- Job: joins a glass reflux condenser to the boiling flask. Vapour rises through it while liquid falls back.
- Heights are from the wide end of the joint, up positive.
- Flask: NS 29/32 socket to ISO 383, 29.2 mm at height 0, taper 1:10, 32 mm long, greased. A bought joint clip grips just above it.
- Condenser body: glass tube, 40 mm outside and 36.8 mm bore, fused on at +42 mm as the last seam.
- Inside, a cooling loop reaches down to +33 mm, within 15 mm of the axis at the seam. A drip point hangs from it to +26 mm, within 5 mm of the axis.
- Liquid running down the wall must leave clear of the grease.
- Up to 200 °C; ethanol, acetone, acids other than hydrofluoric and hot phosphoric. Seating force about 8 N.
- Yearly need: 2,000.

Wall liquid would creep over the greased joint if the part ended at the taper. So a drip tip, 24.5 mm across, carries on 7 mm below it. The tip is smaller than the taper's 26 mm end, which also lets the grinding wheel run past.

Above the joint the part narrows to a 26 mm neck. That gives the wheel its other run-out and the clip a shoulder to sit behind. The neck's 22.8 mm bore leaves free room round the drip point. From there the shank is blown out to 40 mm and meets the body 42 mm above the ground face, far enough to keep the seam's flame off it.

The material is borosilicate glass 3.3, tooled hot from tube, annealed, then ground outside. Walls are about 2 mm at the taper and 1.6 mm in the shank, to match the body. The tip's 20.1 mm bore is the narrowest passage for vapour.

The part in FreeCAD (millimetres):

```python
"""Cone. Z = 0 is the lower end of the drip tip; the brief's height 0 lies at Z = 39."""

import FreeCAD as App
import Part
from FreeCAD import Vector
from math import atan, sin, tan

JOINT_D, JOINT_L, TAPER = 29.2, 32, 1 / 10
WIDE_R, SMALL_R = JOINT_D / 2, (JOINT_D - TAPER * JOINT_L) / 2
JOINT_WALL = 2
TIP_D, TIP_L, TIP_WALL = 24.5, 7, 2.2  # drip tip
BULGE_H = 5
RIM_R = 0.8  # fire-polished edges
JACKET_D, LOW_NECK_D = 40, 26
WALL = 1.6
LOW_SHOULDER = (67, 75)  # from, to
CONE_Z = TIP_L + JOINT_L
CONE_SHANK = 42
CONE_SEAM_Z = CONE_Z + CONE_SHANK
LOW_SLANT = atan((JACKET_D - LOW_NECK_D) / 2 / (LOW_SHOULDER[1] - LOW_SHOULDER[0]))
LOW_INSIDE = [z + WALL * tan(LOW_SLANT / 2) for z in LOW_SHOULDER]
CONE_TAPER = [(SMALL_R, TIP_L), (WIDE_R, CONE_Z)]
CONE_OUT = [(TIP_D / 2, 0, 1.2), (TIP_D / 2, TIP_L - 1, 1), *CONE_TAPER, (LOW_NECK_D / 2, CONE_Z + BULGE_H, 8),
            (LOW_NECK_D / 2, LOW_SHOULDER[0], 5), (JACKET_D / 2, LOW_SHOULDER[1], 14), (JACKET_D / 2, CONE_SEAM_Z)]
CONE_IN = [(TIP_D / 2 - TIP_WALL, 0, RIM_R), (TIP_D / 2 - TIP_WALL, TIP_L - 2, 8), (SMALL_R - JOINT_WALL, TIP_L + 2, 8),
           (WIDE_R - JOINT_WALL, CONE_Z - 1, 4), (LOW_NECK_D / 2 - WALL, CONE_Z + BULGE_H, 8), (LOW_NECK_D / 2 - WALL, LOW_INSIDE[0], 5 + WALL),
           (JACKET_D / 2 - WALL, LOW_INSIDE[1], 14 - WALL), (JACKET_D / 2 - WALL, CONE_SEAM_Z)]
points = CONE_OUT + CONE_IN[::-1]


def rounded_profile(points):
    """Closed wire in the XZ plane through (r, z) or (r, z, rounding) points."""
    corners = [Vector(p[0], 0, p[1]) for p in points]
    arcs, ends = [], []
    for i, (p, corner) in enumerate(zip(points, corners)):
        if len(p) == 2:
            arcs.append(None)
            ends.append((corner, corner))
            continue
        rounding = p[2]
        back = (corners[i - 1] - corner).normalize()
        ahead = (corners[(i + 1) % len(corners)] - corner).normalize()
        half = back.getAngle(ahead) / 2
        setback = rounding / tan(half)
        start, end = corner + back * setback, corner + ahead * setback
        middle = corner + (back + ahead).normalize() * (rounding / sin(half) - rounding)
        arcs.append(Part.Arc(start, middle, end).toShape())
        ends.append((start, end))

    edges = []
    for i, arc in enumerate(arcs):
        if arc:
            edges.append(arc)
        edges.append(Part.LineSegment(ends[i][1], ends[(i + 1) % len(ends)][0]).toShape())
    return Part.Wire(edges)


profile = Part.Face(rounded_profile(points))
result = profile.revolve(Vector(0, 0, 0), Vector(0, 0, 1), 360)
Part.show(result)
```
